Coins in a vending machine fall into a small open-topped tub that staff lift off the door to empty. This part is the tub's rear wall and also its hanger. The tub's folded body is 130 mm wide, 68 mm deep and 110 mm high. From the middle of its bottom edge, two sleeves on the door stand 35 mm either side and 125 mm up. They are 6 mm in diameter and 2 mm long, each capped by a nut with a 10 mm flange. The coin acceptor's underside is 155 mm up, so there is little room to lift. Full of coins the tub weighs about 5 kg. It must come off without tools and not jump off when the door is slammed. Yearly need: 1,200.

Keyholes answer both demands: the tub hangs by its own weight and comes off by hand. Each has a 12 mm hole that passes the 10 mm flange, and above it a slot 6.4 mm wide that drops over the 6 mm sleeve. The tub must rise 11 mm before the flange can pass, and 12 mm to centre it in the hole, so a slam does not release it.

The wall is 1.5 mm DC01 steel, which leaves 0.5 mm of play on the 2 mm sleeve. It is 130 mm wide and 137 mm high. Lifted by 12 mm its top reaches 149 mm, still 6 mm below the acceptor, and 9 mm of metal remains above each slot.

Five kilograms put about 25 N on each sleeve, or 3 MPa on the slot's edge. The sheet is laser cut flat, welded to the tub, and zinc plated afterwards, since coins would scrape paint off.

The model, in FreeCAD:

```python
"""Cash box back. Hangs by two keyholes."""

import math
import FreeCAD as App
import Part
from FreeCAD import Vector

THIN = 1.5
COIN_AT = (-365, 615)
CASH_BOX, CASH_Z, CASH_STUDS, CASH_SLEEVE, CASH_LIFT = (130, 68, 110), 410, [(-400, 535), (-330, 535)], (6, 2), 12


def about(centre, spots):
    return [(centre[0] + u, centre[1] + v) for u, v in spots]


def cash_plate(openings):
    height = CASH_STUDS[0][1] + 12 - CASH_Z
    plate = Part.makeBox(CASH_BOX[0], THIN, height, Vector(-CASH_BOX[0] / 2, 0, 0))
    corners = [e for e in plate.Edges if abs(e.Length - THIN) < 1e-6]
    return plate.makeFillet(2 * THIN, corners).cut(openings)


def keyhole(x, z):
    """A slot that ends in a wider round hole at its foot, cut along y."""
    r, big = (CASH_SLEEVE[0] + 0.4) / 2, 6
    y = -1
    foot = z - CASH_LIFT
    neck = foot + math.sqrt(big**2 - r**2)
    wire = Part.Wire([
        Part.Arc(Vector(x - r, y, neck), Vector(x, y, foot - big), Vector(x + r, y, neck)).toShape(),
        Part.LineSegment(Vector(x + r, y, neck), Vector(x + r, y, z)).toShape(),
        Part.Arc(Vector(x + r, y, z), Vector(x, y, z + r), Vector(x - r, y, z)).toShape(),
        Part.LineSegment(Vector(x - r, y, z), Vector(x - r, y, neck)).toShape(),
    ])
    return Part.Face(wire).extrude(Vector(0, THIN + 2, 0))


keyholes = [keyhole(x, z) for x, z in about((-COIN_AT[0], -CASH_Z - 0.2), CASH_STUDS)]

result = cash_plate(keyholes)
Part.show(result)
```
